This part closes the back of an actuator's gear case and takes the whole thrust to the customer's bracket: 4,950 N, push or pull, in a jam.

Datum: joint face, on the screw axis; h runs toward the motor, w sideways. The case is 123.8 mm wide, h −48 to 159.8, with 15° gabled ends. It offers M6 threads at h −23.6 and 135.4, w ±52; M10 threads at h 0, w ±50; and 5 mm dowels at (16, −54) and (110, 53), 6.8 mm proud. A 10 × 19 × 5 mm bearing sits flush with the joint at h 47, and its shaft ends 2 mm beyond it, 7 mm in. On the axis a nut turns, 27.7 mm across corners; the screw's tail reaches 8.5 mm in. A 12.7 mm pin along w lies 42.2 mm back, through an 18 mm eye. A nameplate takes M3 screws at h 93.5, w ±47. Outdoors; 1,000 a year.

Plate, bearing seat and clevis come in one piece if I cast them, and 1,000 a year pays for a permanent mould. I use A356 with 2° of draft on the lugs, then mill it from three sides.

The plate is 9.7 mm thick. A bearing seat with its relief is 8 mm deep and would leave almost nothing there, so a raised pad brings the middle to 14 mm. The same pad carries the lugs and the M10 bolts, which stand in line with the lugs on either side of the axis, so a pull reaches them by the shortest way, through the pad.

Each lug is about 11.3 mm thick at the pin: 4,950 / (2 × 11.3 × 12.7) is 17 MPa. The gap is 19 mm at the root and opens outward, so the 18 mm eye enters.

A pocket 33 mm wide and 10.2 mm deep clears the turning nut and the screw's tail. The corners are notched down, so the M6 screws clamp only 6.2 mm.

CAD program (build123d, mm):

```python
"""Gear cover.

x is h, y is w, and z, called s in the names, runs forward into the gear case. The origin is on the screw axis
at the raised pad's outer face, so the joint face is at z = 14 and the pin at z = -28.2.
"""

import functools
import math
from build123d import *

REAR_PIN_S = -28.2
PIN_BORE = 12.8
DRAFT, STOCK = 2, 1.5  # the casting's draft in degrees, and its stock for milling
PITCH = {2: 0.4, 3: 0.5, 4: 0.7, 5: 0.8, 6: 1, 8: 1.25, 10: 1.5, 12: 1.75}
CLEAR = {2: 2.4, 3: 3.4, 4: 4.5, 5: 5.5, 6: 6.6, 10: 11, 12: 13}
LEAD_IN = 0.5
MODULE = 1
Z_SECOND = 40
Z_MAIN = 54
MIDDLE_H = MODULE * (Z_SECOND + Z_MAIN) / 2
CASE_W, CASE_H0, CASE_H1, CASE_R, GABLE, GABLE_R = 123.8, -48, 159.8, 17, 15, 45
CASE_MID = (CASE_H0 + CASE_H1) / 2
COVER_S, COVER_THIN_S = 14, 4.3
CORNER_SCREWS = [(CASE_MID + i * 79.5, j * 52) for i in (-1, 1) for j in (-1, 1)]
CORNER_NOTCH_S = 7
CORNER_SEAT_S = 7.8
SPOT_D = 12.7
BOLTS = [(0, -50), (0, 50)]
BOLT_SEAT_S = 1
BOLT_SPOT_D = 19.5
DOWELS = [(16, -54), (110, 53)]
DOWEL = (5, 16)
DOWEL_LOOSE = 7.5
LUG_R, LUG_HALF, LUG_W0, LUG_W1, BUMP_H, BUMP_R = 15.5, 35, 9.5, 22.8, 62, 13
NUT_POCKET_D, NUT_POCKET_S = 33, 3.8
NAMEPLATE_H = 93.5
NAMEPLATE_SCREW_W = 47
NAMEPLATE_TAP = 5.5
NAMEPLATE_SCREWS = [(NAMEPLATE_H, -NAMEPLATE_SCREW_W), (NAMEPLATE_H, NAMEPLATE_SCREW_W)]
MIDDLE_BEARING = (10, 19, 5, 12.9)
MIDDLE_SEAT = (MIDDLE_BEARING[1] - 0.01, MIDDLE_BEARING[2])
MIDDLE_RELIEF = (14, 3)
tan, sin, cos = (lambda a, f=f: f(math.radians(a)) for f in (math.tan, math.sin, math.cos))


def level(z):
    return Plane.XY.offset(z)


def polar(r, angle):
    return (r * cos(angle), r * sin(angle))


def half_section(outside, bore=None):
    """The sketch that is revolved about z."""
    inner = bore or [(0, outside[0][1]), (0, outside[-1][1])]
    with BuildSketch(Plane.XZ) as section:
        Polygon(*outside, *inner[::-1], align=None)
    return section.sketch


def round_at(z, d, places=((0, 0),)):
    with BuildSketch(level(z)) as circles:
        with Locations(*places):
            Circle(d / 2)
    return circles.sketch


def plate_at(z, x, y, r, at=(0, 0)):
    with BuildSketch(level(z)) as outline:
        with Locations(at):
            RectangleRounded(x, y, r)
    return outline.sketch


def sink(places, z, profile, way=-1, plane=Plane.XY):
    """Cuts a hole of (r, depth) corners at each place of a plane, from height z, downward (-1) or upward (1)."""
    cutter = Solid.revolve(half_section([(r, way * depth) for r, depth in profile]).face(), 360, Axis.Z)
    with Locations(*[plane.location * Pos(x, y, z) for x, y in places]):
        add(cutter, mode=Mode.SUBTRACT)


def edges_at(part, z, where=lambda at: True):
    """The edges that lie level at a height, and whose middle meets a condition."""
    return [edge for edge in part.edges() if all(abs((edge @ t).Z - z) < 1e-4 for t in (0, 0.5, 1)) and where(edge @ 0.5)]


def plain(d, depth, over=2):
    return [(d / 2, -over), (d / 2, depth)]


def seat(d, depth, *deeper):
    """A bore with a lead-in, and any smaller (diameter, depth) below it."""
    corners = [(d / 2 + LEAD_IN + 0.5, -0.5), (d / 2, LEAD_IN), (d / 2, depth)]
    for smaller, further in deeper:
        corners += [(smaller / 2, corners[-1][1]), (smaller / 2, further)]
    return corners


def tap_drill(d):
    return round(d - PITCH[d], 1)


def drill_depth(d, depth):
    return depth + 2 * PITCH[d]


def tapped(d, depth):
    return [*plain(d, depth), (tap_drill(d) / 2, depth), (tap_drill(d) / 2, drill_depth(d, depth))]


def case_outline(s, inset=0):
    """The gabled outline of the gear case."""
    half, top_r = CASE_W / 2 - inset, GABLE_R - inset
    apex = (CASE_H1 - CASE_H0) / 2 - GABLE_R + top_r / cos(GABLE)
    eave = apex - half * tan(GABLE)
    with BuildSketch(level(s)) as outline:
        with Locations((CASE_MID, 0)):
            Polygon((apex, 0), (eave, half), (-eave, half), (-apex, 0), (-eave, -half), (eave, -half), align=None)
        fillet([v for v in outline.vertices() if abs(v.Y) < 1e-6], top_r)
        fillet([v for v in outline.vertices() if abs(v.Y) > half - 1e-6], CASE_R - inset)
    return outline.sketch


SIDE = Plane(origin=(0, 0, 0), x_dir=(0, 0, 1), z_dir=(0, 1, 0))  # s, h and w in a piece that is built along the screw
MIDDLE_AT = (MIDDLE_H, 0)


@functools.cache
def gear_cover_casting():
    front = COVER_S + STOCK
    with BuildPart() as casting:
        loft([case_outline(front), case_outline(-STOCK, (front + STOCK) * tan(DRAFT))])
        # a thick pad carries the lugs and the intermediate bearing
        with BuildPart(mode=Mode.INTERSECT):
            extrude(plate_at(COVER_THIN_S, 260, 160, 5, (CASE_MID, 0)), 20)
            with BuildSketch(level(COVER_THIN_S)) as pad:
                apex = BUMP_H + BUMP_R
                flank = (apex - LUG_HALF) * tan(30)
                Polygon((-LUG_HALF - 2, -70), (LUG_HALF + 2, -70), (LUG_HALF + 2, -flank), (apex + 2, 0), (LUG_HALF + 2, flank), (LUG_HALF + 2, 70), (-LUG_HALF - 2, 70), align=None)
                fillet(pad.vertices().sort_by(Axis.X)[-1], BUMP_R)
                fillet([v for v in pad.vertices() if abs(abs(v.Y) - flank) < 1e-6], 4)
            extrude(amount=-COVER_THIN_S, taper=15)
        for h, w in CORNER_SCREWS:
            notch = (h + math.copysign(12, h - CASE_MID), w + math.copysign(12, w))
            extrude(plate_at(CORNER_NOTCH_S, 40, 40, 8, notch), -CORNER_NOTCH_S, taper=-2 * DRAFT, mode=Mode.SUBTRACT)
        with BuildPart() as lugs:
            with BuildSketch(Plane.XZ):
                reach = math.hypot(LUG_HALF, REAR_PIN_S - 1)
                touch = polar(LUG_R, math.degrees(math.atan2(1 - REAR_PIN_S, LUG_HALF) - math.acos(LUG_R / reach)))
                with BuildLine():
                    Polyline((touch[0], REAR_PIN_S + touch[1]), (LUG_HALF, 1), (-LUG_HALF, 1), (-touch[0], REAR_PIN_S + touch[1]))
                    ThreePointArc((-touch[0], REAR_PIN_S + touch[1]), (0, REAR_PIN_S - LUG_R), (touch[0], REAR_PIN_S + touch[1]))
                make_face()
            extrude(amount=LUG_W1 + 1, both=True)
            tip, lean = REAR_PIN_S - LUG_R - 1, (LUG_R - REAR_PIN_S + 2) * tan(DRAFT)
            # the lugs' drafted outer faces, then the gap between them
            for root, end, mode in ((LUG_W1, LUG_W1 - lean, Mode.INTERSECT), (LUG_W0, LUG_W0 + lean, Mode.SUBTRACT)):
                with BuildSketch(Plane.YZ.offset(-LUG_HALF - 1)):
                    Polygon((-root, 1), (-end, tip), (end, tip), (root, 1), align=None)
                extrude(amount=2 * LUG_HALF + 2, mode=mode)
        fillet(edges_at(casting, 0, lambda at: LUG_W0 - 1 < abs(at.Y) < LUG_W1 + 1 and abs(at.X) < 1), 2)
        with BuildPart(mode=Mode.SUBTRACT) as pocket:
            extrude(round_at(front, NUT_POCKET_D), NUT_POCKET_S - front, taper=2 * DRAFT)
            fillet(pocket.edges().group_by(Axis.Z)[0], 2.5)
    return casting.part


with BuildPart() as cover:
    add(gear_cover_casting())
    split(bisect_by=level(COVER_S), keep=Keep.BOTTOM)
    sink([MIDDLE_AT], COVER_S, seat(*MIDDLE_SEAT, (MIDDLE_RELIEF[0], MIDDLE_BEARING[2] + MIDDLE_RELIEF[1])))
    sink(DOWELS, COVER_S, plain(DOWEL[0] + 0.03, DOWEL_LOOSE))
    sink(CORNER_SCREWS, COVER_S, plain(CLEAR[6], COVER_S))
    sink(CORNER_SCREWS, CORNER_SEAT_S, plain(SPOT_D, 0), 1)
    sink(BOLTS, COVER_S, plain(CLEAR[10], COVER_S))
    sink(BOLTS, BOLT_SEAT_S, plain(BOLT_SPOT_D, 0), 1)
    sink(NAMEPLATE_SCREWS, COVER_THIN_S, tapped(3, NAMEPLATE_TAP), 1)
    sink([(REAR_PIN_S, 0)], LUG_W1, plain(PIN_BORE, 2 * LUG_W1), plane=SIDE)

result = cover.part
```
